At the end of its fold, a robot's elbow needs a hard stop and, before that, a signal to slow down. One part on the turning hub should give both, in either direction.

Measure from the elbow axis and the hub's top, which is 240 mm across. Straight ahead, the forearm's 4 mm top plate carries on flush from the hub's rim. The upper arm is 29 mm above it. A fixed reducer flange fills the gap out to radius 94.5. Directly behind, on the upper arm, sits a lug 30 mm wide at radius 112, with a buffer 20 mm long and 25 mm across on each side, 15 mm above the hub. The forearm must touch it at 146 degrees from straight; the buffer then gives about 5 mm.

Two switches look down at radius 110, 135 degrees to each side of straight ahead, with faces 28 mm up and a 6 mm range. They must stay covered from 120 to 149 degrees. The blow is 11 J, about 4.5 kN. 60 a year.

Stop and signal depend on the same angle, so a single solid sector on the hub serves both and can't get out of step. I cut it by laser from 25 mm S235 and weld it on, centred on the forearm's direction.

It spans radius 100 to 128 mm. That clears the fixed flange by 5.5 mm and covers the buffers' faces but for 1 to 3 mm at the edge. At 25 mm high it passes 3 mm under the switches, half their range, and 4 mm under the upper arm.

The ends aren't radial. Each is cut so that at 146 degrees it lies parallel to the lug, 35 mm from its middle, and meets the buffer flat. At radius 110 the sector then reaches 15.4 degrees to each side, so a switch is covered from 119.6 to 150.4 degrees.

The blow of 4.5 kN shears a root of at least 28 x 46 mm with under 4 N/mm². The welds bear more: 4 mm fillets along both arcs, 128 mm in all, take it at 13 N/mm² in plain shear and under 40 with tilt and twist. Such welds in S235 hold about 200.

CAD program (build123d, mm):

```python
"""Elbow cam. A sector about the elbow axis; each end lies flat on its buffer at the stop."""

from build123d import *

ELBOW_RANGE = 145


def both(size):
    return (-size, size)


STOP_BUFFER = (25, 20, 8, 12)
ELBOW_STOP = ELBOW_RANGE + 1  # here the cam meets a buffer on the lug under the upper arm; the two arms themselves are clear to 150
ELBOW_LUG = (25, 30, 26)
ELBOW_CAM, ELBOW_CAM_T = (100, 128), 25  # inner and outer radius

inner, outer = ELBOW_CAM
with BuildPart() as part:
    with BuildSketch():
        Circle(outer)
        Circle(inner, mode=Mode.SUBTRACT)
        for side in both(1):
            with Locations(Rot(0, 0, -side * ELBOW_STOP)), Locations((0, side * (ELBOW_LUG[1] / 2 + STOP_BUFFER[1] + outer / 2))):
                Rectangle(2 * outer, outer, mode=Mode.INTERSECT)
    extrude(amount=ELBOW_CAM_T)

result = part.part
```
